- One of two blades of a small quadcopter's rotor that turns anticlockwise, seen from above.
- Datum: the blade's pivot axis, at the top face of the motor; x outward.
- The pivot is 5.15 mm from the rotor's axis. It is a shoulder screw, 2.8 mm in diameter and 3.8 mm high, with a 4.3 mm head 1.0 mm thick. The blade must swing on it freely.
- The motor is 18 mm across. The arm's top lies 6.7 mm below its top face.
- The rotor may sweep 125 mm at most.
- Thrust: 0.45 N a blade at up to 11,300 rpm. It hovers at half that thrust for most of a flight, so drag matters.
- It strikes walls and furniture.
- The maker's presses fill sections under 0.8 mm only within about 1 mm of an edge.
- 800,000 a year.

Spin pulls on this blade far harder than lift does. It weighs about 1 g with its middle some 30 mm from the rotor's axis, so 11,300 rpm pull it outward with about 42 N. The neck beside the eye has roughly 10 mm² and sees about 4 MPa. Lift, 0.45 N some 35 mm beyond the neck, adds about 6 MPa in bending. The blade's droop adds more: the pull acts some 2 mm below the middle of the neck, and 42 N × 2 mm on a section modulus of about 2.6 mm³ make up to 32 MPa. In all the neck sees up to about 42 MPa. PA6 with 30 % glass bears some 100 MPa even when moist, so it has ample strength for this, and it is stiff enough to hold its twist and tough enough for knocks.

The tip is 56.3 mm from the pivot, which makes a 123 mm rotor. The chord is widest, 15 mm, at 24 mm out. The pitch falls from 14° there to about 7° near the tip, where the air comes faster.

A thin, sharp tail would have less drag but would not fill. The section stays 0.8 mm thick to within 1 mm of the trailing edge, then drops to 0.3 mm.

The eye is 6.6 mm across with a 3.0 mm bore. Its 3.6 mm of grip under the sunk screw head leaves 0.2 mm of end play, so the blade swings freely.

The part in CadQuery (millimetres):

```python
"""Blade B."""

import math
import cadquery as cq

PLAY = 0.2  # of the bore on the screw's shoulder, across the diameter
BLADE = [(1.8, 2.3, 3.3, -2.3, 2.4, 1.9, 0.1), (4.5, 3.3, 3.6, -3.6, 2.0, 1.8, 0.3), (8, 4.9, 3.9, -5.3, 1.5, 1.6, 0.5), (12, 6.0, 4.1, -6.9, 0.9, 1.5, 0.7), (17, 6.4, 4.0, -8.1, 0.3, 1.4, 0.8),
         (24, 6.2, 3.3, -8.7, -0.5, 1.3, 0.85), (32, 5.6, 2.2, -8.3, -1.1, 1.2, 0.75), (40, 4.8, 1.0, -7.1, -1.4, 1.1, 0.6), (46, 4.2, 0.2, -5.8, -1.55, 1.05, 0.5),
         (52, 3.6, -0.5, -4.2, -1.65, 1.0, 0.4), (57.5, 3.0, -1.1, -2.5, -1.7, 0.95, 0.3)]
BLADE_TIP = [(51, 5.2, 0), (56.3, 2.9, 2.4), (56.3, -1.9, 3), (51, -5.8, 0)]
BLADE_NOSE, BLADE_TAIL, BLADE_CREST = 0.1, 0.3, 0.3  # the parting's land on the round nose, the trailing edge's thickness, and where on the chord it is thickest
BLADE_FULL = 8  # power of the taper behind the crest: it keeps 0.8, the least that the melt fills, to within 1 of the trailing edge
BLADE_STATIONS = (0, 0.025, 0.09, 0.19, 0.33, 0.5, 0.67, 0.8, 0.89, 0.955, 1)  # where on the chord its faces are laid out
EYE_D, EYE_H, EYE_SINK_D, EYE_SINK = 6.6, 4.7, 4.9, 1.1
PIVOT_SHOULDER_D = 2.8


def blade_section(row):
    """The aerofoil at one place on the span."""
    x, y0, z0, y1, z1, thick, camber = row
    middle = lambda t: z0 + (z1 - z0) * t + camber * t * (1 - t) * (5 - 2.5 * t)
    fore = lambda t: BLADE_NOSE + (thick - BLADE_NOSE) * math.sqrt(1 - (1 - t / BLADE_CREST) ** 2)
    aft = lambda t: thick - (thick - BLADE_TAIL) * ((t - BLADE_CREST) / (1 - BLADE_CREST)) ** BLADE_FULL
    line = lambda t, side: cq.Vector(x, y0 + (y1 - y0) * t, middle(t) + side * (fore(t) if t < BLADE_CREST else aft(t)) / 2)
    curve = lambda side: cq.Edge.makeSpline([line(t, side) for t in BLADE_STATIONS], parameters=list(range(len(BLADE_STATIONS))))
    return cq.Wire.assembleEdges([curve(1), cq.Edge.makeLine(line(1, 1), line(1, -1)), curve(-1), cq.Edge.makeLine(line(0, -1), line(0, 1))])


def make_blade_b():
    """Turns anticlockwise, seen from above."""
    tip = (
        cq.Workplane("XY", origin=(0, 0, -5))
        .polyline([(-5, 12), (BLADE_TIP[0][0], 12), *(corner[:2] for corner in BLADE_TIP), (BLADE_TIP[-1][0], -12), (-5, -12)])
        .close()
        .extrude(13)
        .edges("|Z").edges(">X").edges(">Y").fillet(BLADE_TIP[1][2])
        .edges("|Z").edges(">X").edges("<Y").fillet(BLADE_TIP[2][2])
    )
    eye = cq.Workplane("XY").circle(EYE_D / 2).extrude(EYE_H)
    return (
        cq.Workplane(obj=cq.Solid.makeLoft([blade_section(row) for row in BLADE]))
        .intersect(tip)
        .union(eye)
        .faces(">Z")
        .workplane(origin=(0, 0, EYE_H))
        .cboreHole(PIVOT_SHOULDER_D + PLAY, EYE_SINK_D, EYE_SINK)
        .faces(">Z")
        .edges(cq.selectors.RadiusNthSelector(-1))
        .fillet(0.3)
    )


result = make_blade_b()
```
